Each of 1,500 reversing tapping heads a year needs a spindle that carries the tap and slides 10.65 mm between two drivers, turning in a greased 12 mm bronze bearing with 6 N m either way, 100 N of thrust and up to 3,500 rpm. From the shoulder that stops an M14 x 1 depth sleeve, positive towards the machine: the sleeve's 2 mm lock dog moves from +3.25 to its limit at +5.25 mm; a return spring's 8.2 mm washer pushes at +59; three 3.5 x 5 mm drive rollers at +64.4, 120 degrees apart, reach 8 mm radius and are fitted and removed with the spindle in its bearing; a 5.5 x 4 mm bush on a 4 mm rod ends at +71. Towards the tap, a 10.46 mm jaw ends at +0.8, held by two opposed M4 screws at -3.4 under a 19.5 mm bored sleeve, and an M15 x 1 nut closes to -7.

Torque passes between the rollers and the jaw screws, and a spring has to work inside, so this is a stepped tube. I turn it from 16MnCr5 and case-harden it; the 11.96 mm journal and the roller seats are then ground. The threads stay soft, since thin hard crests chip.

Each roller carries 6 N m / (3 × 6.9 mm), about 290 N. Its 3.49 mm seat grips it by 0.01 mm, and the cone left by the drill stops it with 2 mm standing out. A 1.8 mm hole through the opposite wall admits a punch.

The 8.5 mm bore passes the spring's washer and ends at 59 mm. From there to the bush's seat only 4.4 mm is open for the rod, which leaves 3.8 mm of wall around the rollers.

A groove 12 mm across gives the lock dog its floor, and the flank at 6.25 mm ends its travel. The 19.46 mm seat gives the M4 screws 4.5 mm of thread.

CAD program (CadQuery, mm):

```python
"""Spindle."""

import math
import cadquery as cq

BREAK = 0.3  # broken edges
LEAD = 0.6  # lead-in of threads
RUN = 0.04  # play of running and slip fits
DOGS = 3
ENGAGED = 3.4
NEUTRAL = 1.5
DRIVE_PIN_D = 3.5
DRIVE_PIN_R = 3
PIN_CHAMFER = 0.2
DRIVE_HOLE, PUNCH_D = DRIVE_PIN_D - 0.01, 1.8  # their seats, hardened and ground, and the hole for a punch behind each
REVERSE_L = 6
Z_SPINDLE = -29.5
Z_REVERSE = 20.5
Z_THRUST = Z_REVERSE + REVERSE_L
Z_MOUNT = Z_THRUST + DRIVE_PIN_D + NEUTRAL
Z_PINS = Z_MOUNT + ENGAGED
DOG_D = 2
SPINDLE_D = 12
COLLAR_W = 6.5
NUT_THREAD, DEPTH_THREAD, FINE_PITCH, DEPTH_THREAD_L, DEPTH_TURNS = 15, 14, 1, 13.5, 2
SEAT_D, SEAT_L, SPINDLE_NOSE, SPINDLE_TOP = 19.5, 6.8, -14.5, 71
SHAFT_D = SPINDLE_D - RUN
PIN_SEAT_L = SHAFT_D / 2 - DRIVE_PIN_R - PIN_CHAMFER / 2
JAW_D = 10.5
JAW_FLOOR = 0.8
SCREW_Z = -SEAT_L / 2
SCREW_D = 4
SPRING_BORE, SPRING_SEAT, GUIDE_D, GUIDE_L, ROD_BORE = 8.5, 59, 5.5, 4, 4.4
SPINDLE_OUT = [(NUT_THREAD - 2 * LEAD, SPINDLE_NOSE), (NUT_THREAD, SPINDLE_NOSE + LEAD), (NUT_THREAD, -SEAT_L),
               (SEAT_D - RUN - 2 * BREAK, -SEAT_L), (SEAT_D - RUN, -SEAT_L + BREAK), (SEAT_D - RUN, 0), (DEPTH_THREAD, 0),
               (DEPTH_THREAD, DEPTH_THREAD_L - LEAD), (DEPTH_THREAD - 2 * LEAD, DEPTH_THREAD_L), (SHAFT_D, DEPTH_THREAD_L),
               (SHAFT_D, SPINDLE_TOP - BREAK), (SHAFT_D - 2 * BREAK, SPINDLE_TOP)]
SPINDLE_IN = [(JAW_D, SPINDLE_NOSE), (JAW_D, JAW_FLOOR), (SPRING_BORE, JAW_FLOOR), (SPRING_BORE, SPRING_SEAT), (ROD_BORE, SPRING_SEAT),
              (ROD_BORE, SPINDLE_TOP - GUIDE_L), (GUIDE_D, SPINDLE_TOP - GUIDE_L), (GUIDE_D, SPINDLE_TOP - BREAK),
              (GUIDE_D + 2 * BREAK, SPINDLE_TOP)]
NUT_RELIEF, DEPTH_RELIEF = (13.6, -SEAT_L - 2, -SEAT_L), (12.7, 0, 2)
STOP_GROOVE = (12, DEPTH_RELIEF[2], (COLLAR_W + DOG_D) / 2 + DEPTH_TURNS * FINE_PITCH)
DRILL_POINT = 118


def turned(points):
    """A turned piece from the (diameter, z) points of its half section."""
    return cq.Workplane("XZ").polyline([(d / 2, z) for d, z in points]).close().revolve(360, (0, 0, 0), (0, 1, 0))


def drilled(d, depth):
    """What a drill takes out below z = 0, with its point."""
    return turned([(0, -depth - d / 2 / math.tan(math.radians(DRILL_POINT / 2))), (d, -depth), (d, 0), (0, 0)])


spindle = turned(SPINDLE_OUT + SPINDLE_IN[::-1])
for d, start, end in (NUT_RELIEF, DEPTH_RELIEF, STOP_GROOVE):
    groove = cq.Workplane("XY", origin=(0, 0, start)).circle(SEAT_D / 2).circle(d / 2).extrude(end - start)
    spindle = spindle.cut(groove)

pin_z = Z_PINS - Z_SPINDLE
pin_seat = drilled(DRIVE_HOLE, PIN_SEAT_L).rotate((0, 0, 0), (0, 1, 0), 90).translate((SHAFT_D / 2, 0, pin_z))
punch_hole = cq.Workplane("YZ", origin=(0, 0, pin_z)).circle(PUNCH_D / 2).extrude(SHAFT_D, both=True)
for i in range(DOGS):
    for tool in (pin_seat, punch_hole):
        spindle = spindle.cut(tool.rotate((0, 0, 0), (0, 0, 1), 360 * i / DOGS))

screw_hole = cq.Workplane("YZ", origin=(0, 0, SCREW_Z)).circle(SCREW_D / 2).extrude(SEAT_D, both=True)
result = spindle.cut(screw_hole)
```
